A small outdoor robot has two upright sides, each carrying two wheel drives and joining floor to skin. Datum: ground, midway between axles; y along, z up (mm).

- Skin's inner face: z 198 to y ±64.3, 40° down to y ±188, then upright. M5 screws: (±44, 198), (±91.3, 175.3), (±158.7, 118.8), (±188, 86.5), (±188, 57.5).
- Floor's top: z 100 to y ±80.1, 40° down to z 50 at ±139.7. M5 screws: (±55, 100), (±99.8, 83.5), (±121.2, 65.5), (±147.5, 50), (±177.5, 50).
- Floor's 4 mm locating pins: (±68, 100).
- Screws and pins lie 13.5 inside the outer face.
- Drive shafts: (±165, 65), in 12 mm bosses; six M3 threads on a 31 circle centred 7 above.
- Wheel load: 100 N upward, 40 outside the outer face.
- 1,000 a year; one pattern for left and right.

Twenty screws arrive in ten pairs, all 13.5 mm inside the outer face. Ten flanges bent from the plate itself meet them, so no brackets or welding are needed. The outline is the same front and rear, and turning the plate round makes the other side.

The sheet is 2 mm aluminium, laser cut, bent and powder coated. An M5 thread tapped in it would have 2.5 turns, so each flange has 6.4 mm holes for steel clinch nuts. The flanges are 21 mm wide, which leaves 7.5 mm from nut centre to edge; the nuts need 7.1 mm. The web's edge stands 0.3 mm back so that the flanges seat first, and 2 mm reliefs end each bend.

The pin slots are 4.2 mm across and 7 mm long: they locate sideways and leave the length to the sloping seats. The wheel load pulls at most about 100 × 42 × 0.87/46.5 = 79 N on a motor screw. Windows, slits and two small holes complete the web.

CAD program (CadQuery, mm):

```python
"""Side plate. One plate serves both sides. It carries two motors, and ten flanges with nuts for shell and floor."""

from math import atan2, cos, radians, sin, tan
import cadquery as cq

WHEELBASE = 330
TYRE_D = 130
AXLE_Z = TYRE_D / 2
SHEET = 2
BEND_R = 2
BODY_W = 220
BODY_L = 380
ROOF_L = 130
ROOF_Z = 200
BELLY_Z = 48
SLOPE = 40  # of both slopes and of the arch's flanks
ARCH_Z = 98
FOOT_Y = 139  # where the arch starts to rise
FLOOR_GAP = 0.5  # floor to nose and tail
CORNER_R = 2
NOSE_Z = ROOF_Z - (BODY_L - ROOF_L) / 2 * tan(radians(SLOPE))
ARCH_Y = FOOT_Y - (ARCH_Z - BELLY_Z) / tan(radians(SLOPE))
DECK_Z = ARCH_Z + SHEET
CLINCH_HOLE_D = 6.4
CLINCH_EDGE = 7.1
M3_CLEAR = 3.4
FLANGE_W = 21
SCREW_X = 96.5
RELIEF_W = 2
RELIEF_DEPTH = 5
EDGE_GAP = 0.3  # the plate's edge stands back, so that the flanges seat
ROOF_FLANGE = 98, 88
SLOPE_FLANGE = 100, 88
SLOPE_FLANGE_S = 80  # its middle, down the slope
NOSE_FLANGE = 34, 29
NOSE_FLANGE_Z = 72
FOOT_FLANGE = 41, 30  # as for every flange: length of the bend, pitch of its two screws
FOOT_FLANGE_Y = 162.5
FLANK_FLANGE = 48, 28
DECK_FLANGE = 154, 110  # screws
PILOT_PITCH = 136
PILOT_SLOT = (7, 4.2)
WINDOW_Y, WINDOW_Z, WINDOW_L, WINDOW_H, WINDOW_CHAMFER = 36.3, 174, 65.5, 17.5, (8.5, 6)
EYE_D, EYE_Y, EYE_Z = 3.5, 63, 189
SLIT_S, SLIT_L, SLIT_W, SLIT_DEPTHS = 71.5, 45, 2, (21.5, 41.5)
SHAFT_OFFSET = 7
BOSS_HOLE_D = 12.5
MOTOR_PCD, MOTOR_SCREWS = 31, 6


def facing(y, z, angle):
    """A panel's outer face through (y, z), its normal leaning from +z toward the nose by angle."""
    return cq.Plane(origin=(0, y, z), xDir=(1, 0, 0), normal=(0, -sin(radians(angle)), cos(radians(angle))))


def along(plane, distance):
    return cq.Plane(origin=plane.toWorldCoords((0, distance, 0)), xDir=plane.xDir, normal=plane.zDir)


ROOF = facing(0, ROOF_Z, 0)
FRONT_SLOPE = facing(-ROOF_L / 2, ROOF_Z, SLOPE)
NOSE = facing(-BODY_L / 2, 0, 90)
FOOT = facing(-FOOT_FLANGE_Y, BELLY_Z, 180)
FLANK = facing(-(FOOT_Y + ARCH_Y) / 2, (BELLY_Z + ARCH_Z) / 2, 180 + SLOPE)
ARCH = facing(0, ARCH_Z, 180)


def paired(plane, flange):
    """A flange's seat in the front half, and its mirror image in the rear half."""
    y, z, n = plane.origin.y, plane.origin.z, plane.zDir
    return [(plane, *flange), (cq.Plane(origin=(0, -y, z), xDir=(1, 0, 0), normal=(0, -n.y, n.z)), *flange)]


SHELL_SEATS = [(ROOF, *ROOF_FLANGE), *paired(along(FRONT_SLOPE, -SLOPE_FLANGE_S), SLOPE_FLANGE), *paired(along(NOSE, NOSE_FLANGE_Z), NOSE_FLANGE)]
FLOOR_SEATS = [(ARCH, *DECK_FLANGE), *paired(FLANK, FLANK_FLANGE), *paired(FOOT, FOOT_FLANGE)]


def mirrored(half):
    """A line of (y, z) points in the front half, run on through the rear half."""
    return [*half, *[(-y, z) for y, z in reversed(half)]]


SHELL_LINE = mirrored([(-BODY_L / 2, BELLY_Z), (-BODY_L / 2, NOSE_Z), (-ROOF_L / 2, ROOF_Z)])
FLOOR_LINE = mirrored([(-BODY_L / 2 + SHEET + FLOOR_GAP, BELLY_Z), (-FOOT_Y, BELLY_Z), (-ARCH_Y, ARCH_Z)])


def turns(line):
    """Heading of each leg of a line, and the angle by which it turns left at each point."""
    headings = [atan2(b[1] - a[1], b[0] - a[0]) for a, b in zip(line, line[1:])]
    return headings, [0, *[b - a for a, b in zip(headings, headings[1:])], 0]


def parallel(line, distance):
    """The line shifted to its left."""
    headings, angles = turns(line)
    middles = [heading + angle / 2 for heading, angle in zip([headings[0], *headings], angles)]
    return [(y - distance * sin(m) / cos(a / 2), z + distance * cos(m) / cos(a / 2)) for (y, z), m, a in zip(line, middles, angles)]


def cut_corners(width, height, cut):
    """Corners of a rectangle with its corners cut by (across, along)."""
    x, y = width / 2, height / 2
    right = [(x - cut[0], -y), (x, -y + cut[1]), (x, y - cut[1]), (x - cut[0], y)]
    return right + [(-x, y) for x, y in reversed(right)]


SIDE_FACE = cq.Plane.named("YZ", (BODY_W / 2, 0, 0))


def flange_place(seat):
    """The middle of a flange's outer edge."""
    return seat.location * cq.Location((BODY_W / 2, 0, -SHEET))


def side_web():
    """The flat part of a side plate, notched where its flanges begin."""
    upper, lower = parallel(SHELL_LINE, -SHEET - EDGE_GAP), parallel(FLOOR_LINE, SHEET + EDGE_GAP)
    corners = [(upper[0][0], lower[0][1]), *lower[1:-1], (upper[-1][0], lower[0][1]), *upper[-2:0:-1]]
    web = cq.Workplane(SIDE_FACE).polyline(corners).close().extrude(-SHEET).edges("|X").fillet(CORNER_R)
    for seat, bend, _ in SHELL_SEATS + FLOOR_SEATS:
        relief = cq.Workplane("XY").box(2 * SHEET, bend + 2 * RELIEF_W, 2 * RELIEF_DEPTH)
        web = web.cut(relief.val().moved(flange_place(seat)))

    window = [(y - WINDOW_Y, z + WINDOW_Z) for y, z in cut_corners(WINDOW_L, WINDOW_H, WINDOW_CHAMFER)]
    slits = [FRONT_SLOPE.toWorldCoords((0, -SLIT_S, -depth)) for depth in SLIT_DEPTHS]
    openings = (
        cq.Workplane(SIDE_FACE)
        .polyline(window).close()
        .pushPoints([(-BODY_L / 2 + SHEET, BELLY_Z + SHEET)])
        .rect(2 * RELIEF_DEPTH, 2 * RELIEF_DEPTH)  # open box corner
        .pushPoints([(-EYE_Y, EYE_Z)])
        .circle(EYE_D / 2)
        .pushPoints([(middle.y, middle.z) for middle in slits])
        .slot2D(SLIT_L, SLIT_W, SLOPE)
        .center(-WHEELBASE / 2, AXLE_Z)
        .circle(BOSS_HOLE_D / 2)
        .center(0, SHAFT_OFFSET)
        .polarArray(MOTOR_PCD / 2, 0, 360, MOTOR_SCREWS)
        .circle(M3_CLEAR / 2)  # 37 mm gearbox face: six M3 on a circle of 31
        .extrude(-SHEET)
        .mirror("XZ", union=True)
    )
    return web.cut(openings)


def leg_length(bend, pitch):
    """A flange's leg is longer than its bend where the nuts need more edge."""
    return max(bend, pitch + 2 * CLINCH_EDGE)


def flange(bend, pitch):
    """A flange with its knee, about the middle of its outer edge; the leg points to -x, the plate to -z."""
    root = BEND_R + SHEET
    knee = (
        cq.Workplane("XZ")
        .moveTo(-root - RELIEF_W, 0)
        .lineTo(-root, 0)
        .tangentArcPoint((0, -root), relative=False)
        .lineTo(0, -RELIEF_DEPTH)
        .lineTo(-SHEET, -RELIEF_DEPTH)
        .lineTo(-SHEET, -root)
        .tangentArcPoint((-root, -SHEET), relative=False)
        .lineTo(-root - RELIEF_W, -SHEET)
        .close()
        .extrude(bend / 2, both=True)
    )
    leg_w = FLANGE_W - root - RELIEF_W
    screw_x = SCREW_X - BODY_W / 2
    leg = (
        cq.Workplane("XY")
        .moveTo(-FLANGE_W + leg_w / 2, 0)
        .rect(leg_w, leg_length(bend, pitch))
        .extrude(-SHEET)
        .edges("|Z and <X")
        .fillet(CORNER_R)
        .pushPoints([(screw_x, -pitch / 2), (screw_x, pitch / 2)])
        .circle(CLINCH_HOLE_D / 2)
        .cutBlind(-SHEET)
    )
    return knee.union(leg)


plate = side_web()
for seat, *sizes in SHELL_SEATS + FLOOR_SEATS:
    plate = plate.union(flange(*sizes).val().moved(flange_place(seat)))

pilots = (
    cq.Workplane("XY", origin=(SCREW_X, 0, DECK_Z))
    .rarray(1, PILOT_PITCH, 1, 2)
    .slot2D(*PILOT_SLOT, 90)  # for the pilot pins
    .extrude(SHEET)
)

result = plate.cut(pilots)
```
